- Four of these join the two halves of a robot's hollow ball head to each other and to a plate inside it.
- Datum: the ball's centre. The halves meet in a plane through it.
- Both shells are formed ABS, 2.5 mm thick, with an inside radius of 137.5 mm. No fixing may show on the front half.
- The inner plate is parallel to the seam, its front face 38 mm behind it. A 3.5 x 13 tapping screw comes forward through its 3 mm, 112 mm from the centre.
- The back half is held by a 3.5 x 13 tapping screw that points at the centre, 8° behind the seam.
- Loads: the head's own shells, about 1 kg at most, and children's hands.
- The back half comes off for repairs; the front half stays on the plate.
- 800 a year.

With no screws allowed in the front shell, the block is bonded inside it and reaches back across the seam, where both screws find it. ABS bonds well to the ABS shell. Its outer face is part of a ball, which a printer makes as easily as a flat one, lying on its side.

The block is 20 mm wide. It runs from 24 mm ahead of the seam, which is the bonded length, to the plate 38 mm behind it. The outer face has a radius of 137.47 mm and leaves 0.03 mm for adhesive. The inner face is flat, 104 mm from the centre, so the plate's screw at 112 mm has material on both sides.

Both pilots are 2.8 mm. The plate's runs 14 mm forward. The back shell's ends 124 mm from the centre, and passes clear of the other. The part that crosses the seam also lines up the two shells.

The model, in CadQuery:

```python
"""Head block. Bonded across the seam inside the front half; it lies on +x here."""

import cadquery as cq

PLASTIC_PILOT = 2.8
HEAD_R = 140
HEAD_WALL = 2.5
BULKHEAD_Y = 38
BLOCK_R = 112
BLOCK_W = 20
BLOCK_FRONT = 24
HEAD_SCREW_ANGLE = 8

head = (
    cq.Workplane("XY")
    .sphere(HEAD_R - HEAD_WALL - 0.03)
    .rotate((0, 0, 0), (0, 0, 1), 180)
)
bulkhead_pilot = (
    cq.Workplane("XZ", origin=(BLOCK_R, BULKHEAD_Y, 0))
    .circle(PLASTIC_PILOT / 2)
    .extrude(14)
)
head_pilot = (
    cq.Workplane("YZ", origin=(HEAD_R, 0, 0))
    .circle(PLASTIC_PILOT / 2)
    .extrude(-16)
    .rotate((0, 0, 0), (0, 0, 1), HEAD_SCREW_ANGLE)
)

block = (
    cq.Workplane("XY")
    .box(HEAD_R, BLOCK_FRONT + BULKHEAD_Y, BLOCK_W, centered=(False, False, True))
    .translate((BLOCK_R - 8, -BLOCK_FRONT, 0))
    .intersect(head)
    .cut(bulkhead_pilot)
    .cut(head_pilot)
)

result = block
```
